- One half of a small wheel drive's housing. The gears are stacked in it before the other half closes.
- Datum: output axis x = y = 0, parting plane z = 0, outward positive, motor toward -x.
- Output shaft, 5.4 mm, passes through. A gear that is free on it, 19.1 mm across, reaches z = 1.2 and has a recess 8.1 mm wide, whose floor is at z = 0.2.
- Steel pin, 2 mm, at x = -11.4, ends at z = 7.9; its lowest gear, 13.8 mm across, reaches z = 4.4.
- Motor: 20.1 mm round, 15.1 mm over flats, along x, front face at x = -26.3, with a nose 6.1 mm wide and 1.6 mm long on it. An elastic strap, 1.2 mm thick, pulls it forward from a catch at x = -31.6.
- M3 mounting screws at x = -20.6, y = ±8.75; outer face at z = 9.4.
- Other half: pegs 1.3 x 2 mm at (8.6, ±8.9); 1.7 mm tapping screws at (-23.5, ±5.6), reaching z = 6.2.
- Output torque 0.17 N m when blocked. Greased. 40,000 a year.

At 40,000 a year this is a moulding. ABS holds its size and takes tapping screws. Walls are 1.2 mm, and 1.05 to 1.15 mm round the motor, with 1° of draft from the parting plane.

The free gear must stay in place before its shaft arrives, so a hollow post, 7.8 mm wide, rises to z = 0.3 and enters the gear's recess. The shaft passes through the post to a parallel journal, 5.5 mm in diameter and 2.2 mm long. Only this short length of the shaft's bore has to be accurate.

A column carries the lowest pin gear at z = 4.5, with 0.1 mm of play. Its 1.97 mm hole grips the steel pin over about 3 mm.

The case screws cut their threads in 1.3 mm holes. The bosses round them and round the M3 holes are tied into the rear corners. The strap's hook has a window under its lip, through which the mould forms the lip without a slide.

CAD program (build123d, mm):

```python
"""Gear cover. The gears are stacked in this half; their levels count against its Z."""

from math import radians, tan
from build123d import *

DRAFT, FINE_DRAFT = 1, 0.6
M3_CLEAR = 3.2
NUT_FLATS = 5.5
ABOVE = (Align.CENTER, Align.CENTER, Align.MIN)
BOX_NOSE, BOX_REAR, BOX_THICK, BOX_CORNER, BOX_EDGE, BOX_WALL = 11.2, -26, 18.8, 4.5, 0.5, 1.2
MOUNT_X, MOUNT_PITCH, MOUNT_BOSS_D = -20.6, 17.5, 5.4
BOX_HIGH = MOUNT_PITCH + NUT_FLATS
BOX_FACE = BOX_THICK / 2
BOX_FLOOR = BOX_FACE - BOX_WALL
ROOM_REAR, ROOM_CORNER = -25, 9
NECK_END, NECK_D, NECK_FLAT = -38, 22.6, 8.7
LUG_LONG, LUG_WIDE, LUG_THICK, LUG_HOLE, LUG_CORNER = 5, 5, 2.6, 2.8, 1
RING_D, RING_HIGH = 7.4, 0.4
HOOK_X, HOOK_LONG, HOOK_WIDE, HOOK_LIP, HOOK_THICK, HOOK_WINDOW = -31.6, 2.6, 4, 1, 0.9, 1.2
SCREW_X = -23.5
SCREW_Y = 5.6
SCREW_BOSS_D = 5.2
SCREW_PILOT = 1.3
SCREW_PILOT_DEEP = BOX_FLOOR
POCKET_X, POCKET_Y, POCKET_D = -24.2, 9.1, 1.5  # cores out the rear corners
PEG_X, PEG_Y, PEG_D, PEG_HIGH, PEG_PLAY = 8.6, 8.9, 1.3, 2, 0.2
PIN_D, PIN_LONG, PIN_END, PIN_PRESS = 2, 17.8, 9.9, 0.03  # DIN 5402 needle roller, tight in both shells
END_PLAY = 0.1
LEAD_IN = 0.3
GEAR_PLAY = 0.1  # in the shaft's journal, and in the bores of the loose gears; with all of it taken up the contact ratio is still 1.2
PIN_X = -11.4
CROWN_BACK = -4.4
CROWN_SEAT_D = 4.4
IDLER_SEAT = -0.2
POST_D, POST_BORE, JOURNAL_LONG = 7.8, 5.7, 2.5  # the cover's hollow post, which holds the idler in place until the shaft is in
SHAFT_D = 5.4
BEARING_D = SHAFT_D + GEAR_PLAY
PIN_SEAT_D = PIN_D - PIN_PRESS
MOTOR_X = -26.3
MOTOR_D = 20.1
MOTOR_FLATS = 15.1
MOTOR_PLAY = 0.2
NOSE_D = 6.1
NOSE_HIGH = 1.6
STRAP_THICK = 1.2
HOOK_LIP_Z = NECK_FLAT + STRAP_THICK + END_PLAY
SIDES = (1, -1)  # signs of y, for features in pairs


def drafted(d, long):
    """What a core pin leaves: diameter d at its top, and wider by the fine draft at its foot."""
    return Solid.make_cone(d / 2 + long * tan(radians(FINE_DRAFT)), d / 2, long)


def mouth(d, level, way=1):
    """The lead-in of a bore that runs up (1) or down (-1) from that height."""
    return Solid.make_cone(d / 2 + LEAD_IN, d / 2 - LEAD_IN / 3, 4 * LEAD_IN / 3, Plane((0, 0, level), z_dir=(0, 0, way)))


def flatted(d, flats):
    """A circle with two flats, which look along Y."""
    with BuildSketch() as section:
        Circle(d / 2)
        Rectangle(2 * d, flats, mode=Mode.INTERSECT)
    return section.sketch


def neck_body(d, flat, start, end):
    """Half of a flatted round along X, with draft on both ends."""
    with BuildPart() as body:
        extrude(Plane.YZ.offset(start - 1) * flatted(d, 2 * flat), amount=end - start + 2)
        with BuildSketch():
            with Locations(((start + end) / 2, 0)):
                Rectangle(end - start, 2 * d)
        extrude(amount=d, taper=DRAFT, mode=Mode.INTERSECT)
    return body.part


def motor_room():
    return neck_body(MOTOR_D + MOTOR_PLAY, (MOTOR_FLATS + MOTOR_PLAY) / 2, NECK_END - 1, MOTOR_X + MOTOR_FLATS / 2 * tan(radians(DRAFT)))


def box_plan(rear, nose, high, corner):
    with BuildSketch() as plan:
        with Locations((rear, 0)):
            Rectangle(nose - rear, high, align=(Align.MIN, Align.CENTER))
        fillet(plan.vertices().group_by(Axis.X)[-1], corner)
    return plan.sketch


MOUNT_HOLES = [(MOUNT_X, side * MOUNT_PITCH / 2) for side in SIDES]
SCREW_HOLES = [(SCREW_X, side * SCREW_Y) for side in SIDES]
PEGS = [(PEG_X, side * PEG_Y) for side in SIDES]


def gearbox_shell():
    """What case and cover share: the seam at z = 0, the outer face up."""
    with BuildPart() as shell:
        extrude(box_plan(BOX_REAR, BOX_NOSE, BOX_HIGH, BOX_CORNER), amount=BOX_FACE, taper=DRAFT)
        fillet(shell.edges().group_by(Axis.Z)[-1], BOX_EDGE)
        add(neck_body(NECK_D, NECK_FLAT, NECK_END, ROOM_REAR))
        # Nose lug
        extrude(box_plan(BOX_NOSE - BOX_WALL / 2, BOX_NOSE + LUG_LONG, LUG_WIDE, LUG_CORNER), amount=LUG_THICK / 2)
        with Locations((BOX_NOSE + LUG_LONG / 2, 0)):
            Cylinder(LUG_HOLE / 2, LUG_THICK, align=ABOVE, mode=Mode.SUBTRACT)
        # Gear room, motor seat, and the bulkhead's notch for the motor's nose
        extrude(box_plan(ROOM_REAR, BOX_NOSE - BOX_WALL, BOX_HIGH - 2 * BOX_WALL, ROOM_CORNER), amount=BOX_FLOOR, taper=DRAFT, mode=Mode.SUBTRACT)
        add(motor_room(), mode=Mode.SUBTRACT)
        with BuildSketch(Plane.YZ.offset(MOTOR_X - 1)):
            Circle((NOSE_D + END_PLAY) / 2)
        extrude(amount=NOSE_HIGH + 1 + END_PLAY, mode=Mode.SUBTRACT)
        # Bosses for the mounting screws and case screws, tied into the corners
        grow = BOX_FLOOR * tan(radians(DRAFT))
        with BuildPart(mode=Mode.PRIVATE) as bosses:
            for places, d in ((MOUNT_HOLES, MOUNT_BOSS_D), (SCREW_HOLES, SCREW_BOSS_D)):
                with Locations(*places):
                    Cone(d / 2 - grow, d / 2, BOX_FLOOR, align=ABOVE)
            Box(-2 * NECK_END, BOX_HIGH - BOX_WALL, BOX_FACE, align=ABOVE, mode=Mode.INTERSECT)
        add(bosses.part)
        with BuildSketch():
            for side in SIDES:
                back, wall = ROOM_REAR - BOX_WALL / 2, side * (BOX_HIGH - BOX_WALL) / 2
                corners = [(back, side * SCREW_Y), (SCREW_X, side * SCREW_Y), (MOUNT_X, side * MOUNT_PITCH / 2), (MOUNT_X, wall), (back, wall)]
                Polygon(*corners[::side], align=None)
        extrude(amount=BOX_FLOOR)
        with Locations(*MOUNT_HOLES):
            add(drafted(M3_CLEAR, BOX_FACE), mode=Mode.SUBTRACT)
        with Locations(*[(POCKET_X, side * POCKET_Y) for side in SIDES]):
            add(drafted(POCKET_D, BOX_FLOOR), mode=Mode.SUBTRACT)
        # Ring round the output bearing
        with Locations((0, 0, BOX_FACE)):
            Cylinder(RING_D / 2, RING_HIGH, align=ABOVE)
        # Strap hook with a ramp, over the window that its lip is moulded through
        with BuildSketch(Plane.XZ):
            top = HOOK_LIP_Z + HOOK_THICK
            Polygon((HOOK_X - HOOK_LONG, NECK_FLAT), (HOOK_X, NECK_FLAT), (HOOK_X, HOOK_LIP_Z), (HOOK_X + HOOK_LIP, HOOK_LIP_Z), (HOOK_X + HOOK_LIP, top), (HOOK_X - HOOK_LONG / 3, top), align=None)
        extrude(amount=HOOK_WIDE / 2, both=True)
        with Locations((HOOK_X + HOOK_WINDOW / 2, 0)):
            Box(HOOK_WINDOW, HOOK_WIDE, NECK_FLAT, align=ABOVE, mode=Mode.SUBTRACT)
    return shell.part


crown_seat, idler_seat, journal = END_PLAY - CROWN_BACK, END_PLAY - IDLER_SEAT, BOX_FACE + RING_HIGH - JOURNAL_LONG
with BuildPart() as cover:
    add(gearbox_shell())
    # Seat of the crown gear, with the pin's lower end
    with Locations((PIN_X, 0, crown_seat)):
        Cone(CROWN_SEAT_D / 2, CROWN_SEAT_D / 2 + END_PLAY, BOX_FLOOR - crown_seat, align=ABOVE)
        Cylinder(PIN_SEAT_D / 2, PIN_LONG - PIN_END - crown_seat, align=ABOVE, mode=Mode.SUBTRACT)
        add(mouth(PIN_SEAT_D, 0), mode=Mode.SUBTRACT)
    # Post for the idler; the shaft passes through it to a parallel journal
    with Locations((0, 0, idler_seat)):
        Cone(POST_D / 2, POST_D / 2 + END_PLAY, BOX_FLOOR - idler_seat, align=ABOVE)
        add(drafted(POST_BORE, journal - idler_seat), mode=Mode.SUBTRACT)
    with Locations((0, 0, journal)):
        Cone(POST_BORE / 2, BEARING_D / 2, LEAD_IN, align=ABOVE, mode=Mode.SUBTRACT)
    Hole(BEARING_D / 2)
    with Locations(*SCREW_HOLES):
        add([drafted(SCREW_PILOT, SCREW_PILOT_DEEP), mouth(SCREW_PILOT, 0)], mode=Mode.SUBTRACT)
    with Locations(*PEGS):
        Cylinder((PEG_D + PEG_PLAY) / 2, PEG_HIGH + LEAD_IN, align=ABOVE, mode=Mode.SUBTRACT)

result = cover.part
```
